- Front housing of a palm-sized touch-screen head. Datum: head centre at the rear seam; x right, y up, z to the viewer.
- Touch glass 39.5 x 36.5 x 1 mm, corner radius 5, with a 33.7 x 31.5 x 2.1 mm display bonded behind it, its middle at x = -1.1; two flat tails leave on the left.
- Two circuit boards, 1 mm thick; the front (radio) one's face is at z = 8.25. Tapping screws of 1.7 mm come from behind at (±16.3, ±14.8) and (11, -12.3).
- The rear (vision) board's face is at z = 3.75. Its two tabs reach x = 21.2 (15.4 mm wide, at y = -2.9) and y = -19.5 (7.6 mm wide, at x = 8.8).
- Rear cover on the seam, held by the four screws at (±16.3, ±14.8), with notches 1.5 mm wide in its sides at y = ±12.7.
- Top, at z = 9.9: USB-C port at x = 7.9, mouth at y = 20.2, plug grip 12.35 x 6.5 mm; 3.5 mm buttons at x = -10.2 and -2.2.
- Right: microSD card at y = -2.9, z = 4.8; eight-way pin socket at y = 0 by the seam; microphone at y = 9.7, z = 5.9.
- Underside: sensor socket at x = 8.8, z = 5.5, normally covered by a soft flap of 12.2 x 7.2 mm with its middle at x = 8.2, z = 5.8 and a 1.1 mm anchor at x = 3.1, z = 5.5; ribbon 9 mm wide at the seam.
- Finger presses, indoor handling. Yearly need 3,000.

Openings on three sides and a screen in front call for a moulded shell. PC-ABS suits its thin walls and screw bosses. The sides bulge by 2.05 mm to a crown at z = 6, where the mould parts, so both halves draw freely. Three slides form the top, right side and underside.

The glass lies in a seat with 0.15 mm of play. Behind it a 1.2 mm tray separates the display from the boards, with a slot on the left for the tails. The display's pocket is 2.3 mm deep, so the panel hangs from the glass and does not touch the tray.

Five bosses reach back from the tray to z = 8.25 and take the boards' screws. The USB port lies in a dish of 12.5 x 6.6 mm, which lets the plug's grip sink in far enough to seat. Each button has a dish for the fingertip and a 3.8 mm hole. A scoop beside the card slot gives a fingernail room to press the card.

The model, in CadQuery:

```python
"""Head shell."""

from math import radians, tan
import cadquery as cq

PLAY = 0.1  # beyond the vision board's tabs, and round the flap's anchor
ROOT_R = 0.45  # where an inner wall meets its floor
LEAD_IN = 0.3
TAPPING_PILOT = 1.35
TAPPING_BOSS_D = 3.8
HEAD_W, HEAD_H, HEAD_R, HEAD_T = 41.4, 38.4, 5.9, 17.7  # outline of the front rim, and of the room at the seam
BULGE, CROWN_Z, SEAM_WALL, RIM_R = 2.05, 6, 1.5, 0.5
ROOM_DRAFT = 2
GLASS_W, GLASS_H, GLASS_R, GLASS_T, GLASS_Z, GLASS_PLAY = 39.5, 36.5, 5, 1, 16.8, 0.15
TRAY_Z, TRAY_T = 13.3, 1.2
DISPLAY_POCKET = (37, 34, 2.6)
TAIL_SLOT = (-17.5, 1.5, 2, 18)  # x, y, width, height
CASE_SCREW_X, CASE_SCREW_Y = 16.3, 14.8
CASE_SCREWS = [(sx * CASE_SCREW_X, sy * CASE_SCREW_Y) for sy in (-1, 1) for sx in (-1, 1)]
RADIO_SCREW = (11, -12.3)
PORT_Z = 9.9  # middle of the buttons and the USB port
BUTTONS_X = (-10.2, -2.2)
BUTTON_HOLE = 3.8
DISH_R, DISH_FLOOR = 4.2, 19.75  # the ball that hollows a button's dish
DISH_BLEND = 0.4
USB_X = 7.9
USB_W = 8.94
USB_H = 3.16
USB_DISH, USB_DISH_FLOOR = (12.5, 6.6, 1.6), 20.05  # takes a USB Type-C plug's largest grip, 12.35 x 6.5, with corners of 1.5
USB_DISH_FLARE = 0.2
CARD_Y, CARD_Z, CARD_SLOT_LENGTH, CARD_SLOT_W = -2.9, 4.8, 14.8, 1.9  # microSD, 11 x 15 x 1
SCOOP_R, SCOOP_Z, SCOOP_DEPTH = 9.7, 3.2, 1.7
SIDE_SLOT_LENGTH, SIDE_SLOT_W = 20.8, 3
MIC_Y, MIC_Z, MIC_HOLE = 9.7, 5.9, 1.7
FLAP_X, FLAP_Z, FLAP_W, FLAP_H, FLAP_SEAT_Y = 8.2, 5.8, 12.2, 7.2, -20.7
NAIL_W = 9
NAIL_RAMP = 22
FLAP_WINDOW = (8, 4.4)
WINDOW_X = 8.8
WINDOW_Z = 5.5
ANCHOR_X = 3.1
ANCHOR_D = 1.1
RIBBON_NOTCH = (10.6, 0.7)
SIDE_NOTCH_Y = 12.7
SIDE_NOTCH_W = 1.5
RIM_NOTCH_H = 0.6
HEAD_BOARD_T, BOARD_GAP, VISION_Z = 1, 3.5, 2.75
RADIO_Z = VISION_Z + HEAD_BOARD_T + BOARD_GAP
CARD_TAB, I2C_TAB, TAB_R = (15.4, 21.2), (7.6, -19.5), 0.5  # width, reach: they bring both sockets out to the wall


def across(x):
    """A workplane square to the x axis: its x is the piece's y, its y the piece's z."""
    return cq.Workplane("YZ", origin=(x, 0, 0))


def head_top(y):
    """A workplane on the head's top or underside, facing up: its y is the head's -z."""
    return cq.Workplane(cq.Plane(origin=(0, y, 0), xDir=(1, 0, 0), normal=(0, 1, 0)))


def rounded(w, h, r):
    """A rectangle with rounded corners."""
    return cq.Sketch().rect(w, h).vertices().fillet(r)


def tab_room():
    """What the shell's walls give up for the vision board's two tabs, from the seam to just above the board."""
    return (
        cq.Workplane()
        .moveTo(CARD_TAB[1] + PLAY - 1, CARD_Y)
        .rect(2, CARD_TAB[0] + 2 * TAB_R)
        .moveTo(WINDOW_X, I2C_TAB[1] - PLAY + 1)
        .rect(I2C_TAB[0] + 2 * TAB_R, 2)
        .extrude(CARD_Z - CARD_SLOT_W / 2)
    )


side_x, top_y = HEAD_W / 2, HEAD_H / 2

# The bulged sides: one arc, run along each side and turned round each corner
flank = (
    cq.Sketch()
    .arc((HEAD_R + SEAM_WALL, 0), (HEAD_R + BULGE, CROWN_Z), (HEAD_R, HEAD_T))
    .segment((HEAD_R - 3, HEAD_T))
    .segment((HEAD_R - 3, 0))
    .close()
    .assemble()
    .vertices(cq.selectors.NearestToPointSelector((HEAD_R, HEAD_T, 0)))
    .fillet(RIM_R)
)
shell = cq.Workplane().placeSketch(rounded(HEAD_W - 4, HEAD_H - 4, HEAD_R - 2)).extrude(HEAD_T)
for turn, reach, half in ((0, side_x, top_y), (90, top_y, side_x), (180, side_x, top_y), (270, top_y, side_x)):
    section = cq.Workplane("XZ", origin=(reach - HEAD_R, half - HEAD_R, 0)).placeSketch(flank)
    side = section.extrude(2 * (half - HEAD_R))
    corner = section.revolve(90, (0, 0, 0), (0, 1, 0))
    shell = shell.union(side.union(corner).rotate((0, 0, 0), (0, 0, 1), turn))

# The glass's seat; the display's pocket and the room behind its tray
room = (
    cq.Workplane()
    .placeSketch(rounded(HEAD_W, HEAD_H, HEAD_R))
    .extrude(TRAY_Z, taper=ROOM_DRAFT)
    .faces(">Z")
    .edges()
    .fillet(ROOT_R)
)
glass = (
    cq.Workplane(origin=(0, 0, GLASS_Z))
    .placeSketch(rounded(GLASS_W + 2 * GLASS_PLAY, GLASS_H + 2 * GLASS_PLAY, GLASS_R + GLASS_PLAY))
    .extrude(GLASS_T)
)
display = (
    cq.Workplane(origin=(0, 0, TRAY_Z + TRAY_T))
    .placeSketch(rounded(*DISPLAY_POCKET))
    .extrude(GLASS_Z - TRAY_Z - TRAY_T)
)
tail = (
    cq.Workplane(origin=(*TAIL_SLOT[:2], TRAY_Z))
    .placeSketch(rounded(*TAIL_SLOT[2:], 0.6))
    .extrude(TRAY_T)
)
shell = shell.cut(room).cut(glass).cut(display).cut(tail)

# Four bosses carry the boards, and a fifth takes the radio board's own screw
boss_h = TRAY_Z - RADIO_Z - HEAD_BOARD_T
foot = cq.Vector(0, 0, -boss_h)
boss = cq.Solid.makeCone(TAPPING_BOSS_D / 2 - 0.1, TAPPING_BOSS_D / 2, boss_h, foot)
pilot = cq.Solid.makeCone(TAPPING_PILOT / 2 + 0.03, TAPPING_PILOT / 2 - 0.03, boss_h + 0.5, foot)
mouth = cq.Solid.makeCone(TAPPING_PILOT / 2 + LEAD_IN, TAPPING_PILOT / 2, LEAD_IN, foot)
screws = cq.Workplane(origin=(0, 0, TRAY_Z)).pushPoints([*CASE_SCREWS, RADIO_SCREW])
shell = (
    shell.union(screws.eachpoint(lambda loc: boss.moved(loc), True))
    .cut(screws.eachpoint(lambda loc: pilot.moved(loc), True))
    .cut(screws.eachpoint(lambda loc: mouth.moved(loc), True))
    .cut(tab_room())
)

# Top: two buttons and the USB port, each in a dish
buttons = [(x, -PORT_Z) for x in BUTTONS_X]
usb_dish = (
    head_top(USB_DISH_FLOOR)
    .center(USB_X, -PORT_Z)
    .placeSketch(
        rounded(*USB_DISH),
        rounded(
            USB_DISH[0] + 2 * USB_DISH_FLARE, USB_DISH[1] + 2 * USB_DISH_FLARE, USB_DISH[2] + USB_DISH_FLARE
        ).moved(cq.Location(cq.Vector(0, 0, top_y + BULGE - USB_DISH_FLOOR))),
    )
    .loft()
)
shell = shell.cut(head_top(DISH_FLOOR + DISH_R).pushPoints(buttons).sphere(DISH_R, combine=False)).cut(usb_dish)
crown = max((f for f in shell.faces().vals() if f.Center().y > top_y), key=lambda f: f.Area())
shell = shell.newObject([e for w in crown.innerWires() for e in w.Edges()]).fillet(DISH_BLEND)
shell = shell.cut(
    head_top(top_y - 1)
    .pushPoints(buttons)
    .circle(BUTTON_HOLE / 2)
    .moveTo(USB_X, -PORT_Z)
    .slot2D(USB_W + 0.3, USB_H + 0.3)
    .extrude(BULGE + 1)
)

# Right side: card slot with its fingernail scoop, socket slot and microphone hole
scoop = (
    cq.Workplane(origin=(side_x + BULGE - SCOOP_DEPTH + SCOOP_R, CARD_Y, SCOOP_Z))
    .sphere(SCOOP_R)
    .workplane(offset=CARD_Z - SCOOP_Z)
    .split(keepTop=True)
)
side_holes = (
    across(side_x - 0.5)
    .moveTo(CARD_Y, CARD_Z)
    .rect(CARD_SLOT_LENGTH, CARD_SLOT_W)
    .moveTo(0, SIDE_SLOT_W / 2)
    .rect(SIDE_SLOT_LENGTH, SIDE_SLOT_W)
    .moveTo(MIC_Y, MIC_Z)
    .circle(MIC_HOLE / 2)
    .extrude(BULGE + 1)
)
shell = shell.cut(scoop).cut(side_holes)

# Underside: the flap's seat with its ramp, window and anchor hole, and the ribbon's notch at the seam
seat = (
    head_top(FLAP_SEAT_Y)
    .center(FLAP_X, -FLAP_Z)
    .placeSketch(rounded(FLAP_W + 0.5, FLAP_H + 0.5, 0.8))
    .extrude(-BULGE)
)
lip = FLAP_Z + FLAP_H / 2
ramp = (
    across(FLAP_X)
    .polyline([
        (FLAP_SEAT_Y, lip),
        (FLAP_SEAT_Y - 1, lip + 1 / tan(radians(NAIL_RAMP))),
        (FLAP_SEAT_Y - 1, lip),
    ])
    .close()
    .extrude(NAIL_W / 2, both=True)
)
window = (
    head_top(FLAP_SEAT_Y)
    .center(WINDOW_X, -WINDOW_Z)
    .placeSketch(rounded(*FLAP_WINDOW, 1.2))
    .extrude(BULGE)
)
anchor = head_top(FLAP_SEAT_Y).moveTo(ANCHOR_X, -WINDOW_Z).circle(ANCHOR_D / 2 + PLAY).extrude(BULGE)
ribbon = cq.Workplane(origin=(0, -top_y - 1, 0)).box(RIBBON_NOTCH[0], 3, RIBBON_NOTCH[1], centered=(True, True, False))
shell = shell.cut(seat).cut(ramp).cut(window).cut(anchor).cut(ribbon)

shell = shell.cut(
    cq.Workplane()
    .rarray(HEAD_W + SEAM_WALL, 2 * SIDE_NOTCH_Y, 2, 2)
    .rect(2 * SEAM_WALL, SIDE_NOTCH_W)
    .extrude(RIM_NOTCH_H)
)

result = shell
```
